The shaft joins a tool table to a direct-drive rotor and passes two air channels to it. z counts from the tool face.

- Table: 30 mm pilot bore with floor at z 11.5; M2.5 threads at radius 12.5 mm, every 90 degrees from 0; 3 mm dowel at radius 12 mm, -45 degrees, standing out 2 mm; air holes at radius 6 mm, 45 and -135 degrees.
- Fixed 20 mm air bore, z 18 to 33, fed at z 23.3 and 28.7 at 6 bar. Bought seals: 20 x 16.8 x 1.2 mm.
- Bearings, 17 mm bore: z 33.5 to 40.5 and 92 to 97.
- Rotor between them: 17.03 mm bore, key 3 x 3 x 12 mm around z 52.5, 3 Nm.
- Lock nut M15 x 1, 5.5 mm high, behind the rear bearing.
- Encoder at z 103.5: 8 mm pilot 3.5 mm long, M4 screw.
- At z 0: 150 N sideways, 150 N axial, 2.5 Nm tilt.

Make 400 a year.

Everything that turns hangs on this piece, so stiffness and true running count. It is turned from quenched and tempered 42CrMo4, and the bearing seats are ground to 17.005 mm for a light press.

The head is 29.97 mm across and 3 mm thick. It centres in the table's pilot. The dowel gets a radial slot, so it sets the angle without fighting the pilot.

The journal is 19.8 mm, with seal grooves at z 20.4, 26 and 31.6, on both sides of each air feed. Two 3 mm passages run up from the head at radius 6 mm and meet 2.5 mm cross holes. They keep 0.9 mm of wall to the groove roots.

Between the bearings the shaft necks down to 11 mm, which saves mass. Bending there is at most 4.1 Nm, or 32 MPa. The motor's torque does not pass the neck, since the key sits in front of it.

The model, in FreeCAD:

```python
"""Shaft."""

import math
import FreeCAD as App
import Part
from FreeCAD import Vector

EDGE = 0.2
BORE_EDGE = 0.3
LEAD_IN = 0.4
PILOT_PLAY = 0.03
DOWEL_D = 3
DOWEL_FREE = DOWEL_D + 0.02
AIR_DRILL_D = 2.5
AIR_RINGS_Z = (23.3, 28.7)
BEARING_BORE = 17
FRONT_BEARING_Z = 33.5
REAR_BEARING_Z = 92
REAR_BEARING_W = 5
SHAFT_SEAT_D = BEARING_BORE + 0.005
SHAFT_HEAD_D, SHAFT_HEAD_Z, SHAFT_HEAD_T, SHAFT_SCREW_R = 30, 11.5, 3, 12.5
SHAFT_DOWEL_R, SHAFT_DOWEL_OUT = 12, 2  # the dowel is pressed into the table and shut in by the shaft's head
DOWEL_SLOT_L, DOWEL_SLOT_DEPTH = 3.8, SHAFT_DOWEL_OUT + 0.2  # a radial slot in the head: the pilot centres, the dowel only clocks
JOURNAL_D = 19.8
SEAL_ROOT_D = 16.8
SEAL_GROOVE_W = 1.5
SEALS_Z = (20.4, 26, 31.6)
NECK_D, NECK_Z = 11, (59, 85)
KEY_W = 3
KEY_L = 12
KEY_Z = 52.5
KEY_SEAT = 1.8
NUT_THREAD = 15
RELIEF_D, RELIEF_W, SHAFT_END_Z = 13.4, 2, 103.5
ENCODER_PILOT_D = 8
ENCODER_PILOT_L = 4
PIN_ANGLE = -45
PORT_R = 6
PASSAGE_D = 3
PORT_ANGLES = (45, -135)
PITCH = {2: 0.4, 2.5: 0.45, 3: 0.5, 4: 0.7, 5: 0.8}
UP = Vector(0, 0, 1)
DOWN = Vector(0, 0, -1)

POINT_ANGLE = 140
POINT = 0.5 / math.tan(math.radians(POINT_ANGLE / 2))  # a drill point's length for each mm of diameter


def polar(r, angle, z=0.0):
    return Vector(r * math.cos(math.radians(angle)), r * math.sin(math.radians(angle)), z)


def turned(profile):
    """Revolves a profile of (radius, z) points about the Z axis."""
    points = [Vector(r, 0, z) for r, z in profile]
    face = Part.Face(Part.makePolygon(points + points[:1]))
    return face.revolve(Vector(0, 0, 0), UP, 360)


def hole(at, along, d, depth, mouth=0, tap=0, tap_depth=0, flat=False):
    """A hole from the point `at` on a face. Depths are of the full diameter; mouth is that of its 90 degree countersink."""
    top = tap or d
    profile = [(0, 0), (mouth / 2, 0), (top / 2, (mouth - top) / 2)] if mouth else [(0, 0), (top / 2, 0)]
    if tap_depth:
        profile += [(top / 2, tap_depth), (d / 2, tap_depth)]
    profile += [(d / 2, depth), (0, depth + (0 if flat else POINT * d))]
    tool = turned(profile)
    tool.Placement = App.Placement(at, App.Rotation(UP, along))
    return tool


def tapped(at, along, size, thread, depth):
    return hole(at, along, round(size - PITCH[size], 2), depth, tap=size, tap_depth=thread)


def stadium(length, width, z0, z1):
    """A slot along X, extruded between two heights."""
    x, r = (length - width) / 2, width / 2
    outline = Part.Wire([
        Part.LineSegment(Vector(-x, -r, z0), Vector(x, -r, z0)).toShape(),
        Part.Arc(Vector(x, -r, z0), Vector(x + r, 0, z0), Vector(x, r, z0)).toShape(),
        Part.LineSegment(Vector(x, r, z0), Vector(-x, r, z0)).toShape(),
        Part.Arc(Vector(-x, r, z0), Vector(-x - r, 0, z0), Vector(-x, -r, z0)).toShape()])
    return Part.Face(outline).extrude(Vector(0, 0, z1 - z0))


NUT_Z = REAR_BEARING_Z + REAR_BEARING_W
SHAFT_HEAD_TOP = SHAFT_HEAD_Z + SHAFT_HEAD_T
SHAFT_HEAD_HOLES = [
    *(hole(polar(SHAFT_SCREW_R, a, SHAFT_HEAD_Z), UP, 2.7, SHAFT_HEAD_T + 0.3) for a in (0, 90, 180, 270)),
    *(hole(polar(PORT_R, a, SHAFT_HEAD_Z), UP, PASSAGE_D, z + 1.4 - SHAFT_HEAD_Z) for a, z in zip(PORT_ANGLES, AIR_RINGS_Z))]
SHAFT_CROSS_HOLES = [hole(polar(JOURNAL_D / 2, a, z), polar(-1, a), AIR_DRILL_D, JOURNAL_D / 2 - PORT_R) for a, z in zip(PORT_ANGLES, AIR_RINGS_Z)]
ENCODER_PILOT_HOLE = hole(Vector(0, 0, SHAFT_END_Z), DOWN, ENCODER_PILOT_D, ENCODER_PILOT_L, ENCODER_PILOT_D + 2 * LEAD_IN, flat=True)
ENCODER_THREAD_HOLE = tapped(Vector(0, 0, SHAFT_END_Z), DOWN, 4, 12, 14)


def dowel_slot():
    slot = stadium(DOWEL_SLOT_L, DOWEL_FREE, SHAFT_HEAD_Z, SHAFT_HEAD_Z + DOWEL_SLOT_DEPTH)
    slot.Placement = App.Placement(polar(SHAFT_DOWEL_R, PIN_ANGLE), App.Rotation(UP, PIN_ANGLE))
    return slot


def keyway():
    slot = stadium(KEY_L, KEY_W, SEAT_R - KEY_SEAT, SEAT_R + 1)
    slot.Placement = App.Placement(Vector(0, 0, KEY_Z), App.Rotation(Vector(0, 1, 0), 90))
    return slot


def ring(r0, r1, z0, z1):
    return [(r0, z0), (r1, z0), (r1, z1), (r0, z1)]


SEAT_R, RELIEF_Z, NECK_TAPER = SHAFT_SEAT_D / 2, NUT_Z - 0.3, 6
SHAFT_PROFILE = [  # from the encoder end to the head
    (NUT_THREAD / 2 - 0.7, SHAFT_END_Z), (NUT_THREAD / 2, SHAFT_END_Z - 0.7), (NUT_THREAD / 2, RELIEF_Z),
    (SEAT_R - LEAD_IN, RELIEF_Z), (SEAT_R, RELIEF_Z - LEAD_IN), (SEAT_R, FRONT_BEARING_Z),
    (JOURNAL_D / 2 - EDGE, FRONT_BEARING_Z), (JOURNAL_D / 2, FRONT_BEARING_Z - EDGE), (JOURNAL_D / 2, SHAFT_HEAD_TOP),
    ((SHAFT_HEAD_D - PILOT_PLAY) / 2, SHAFT_HEAD_TOP), ((SHAFT_HEAD_D - PILOT_PLAY) / 2, SHAFT_HEAD_Z + LEAD_IN)]
NECK_PROFILE = [(SEAT_R, NECK_Z[1]), (NECK_D / 2, NECK_Z[1] - NECK_TAPER), (NECK_D / 2, NECK_Z[0] + NECK_TAPER), (SEAT_R, NECK_Z[0])]


def make_shaft():
    shaft = turned([(0, SHAFT_END_Z), *SHAFT_PROFILE, (SHAFT_PROFILE[-1][0] - LEAD_IN, SHAFT_HEAD_Z), (0, SHAFT_HEAD_Z)])
    shaft = shaft.cut(turned([*NECK_PROFILE, (SEAT_R + 1, NECK_Z[0]), (SEAT_R + 1, NECK_Z[1])]))
    shaft = shaft.cut(turned(ring(RELIEF_D / 2, SEAT_R, RELIEF_Z, RELIEF_Z + RELIEF_W)))
    for z in SEALS_Z:
        shaft = shaft.cut(turned(ring(SEAL_ROOT_D / 2, JOURNAL_D, z - SEAL_GROOVE_W / 2, z + SEAL_GROOVE_W / 2)))
    shaft = shaft.cut(keyway())
    shaft = shaft.cut(dowel_slot()).removeSplitter()
    # the slot's mouth: the short edges on the head's face
    mouth = [e for e in shaft.Edges if abs(e.CenterOfMass.z - SHAFT_HEAD_Z) < 1e-4 and e.Length < 2 * DOWEL_SLOT_L]
    shaft = shaft.makeChamfer(BORE_EDGE, mouth)
    for tool in SHAFT_HEAD_HOLES + SHAFT_CROSS_HOLES + [ENCODER_PILOT_HOLE, ENCODER_THREAD_HOLE]:
        shaft = shaft.cut(tool)
    return shaft.removeSplitter()


result = make_shaft()
Part.show(result)
```
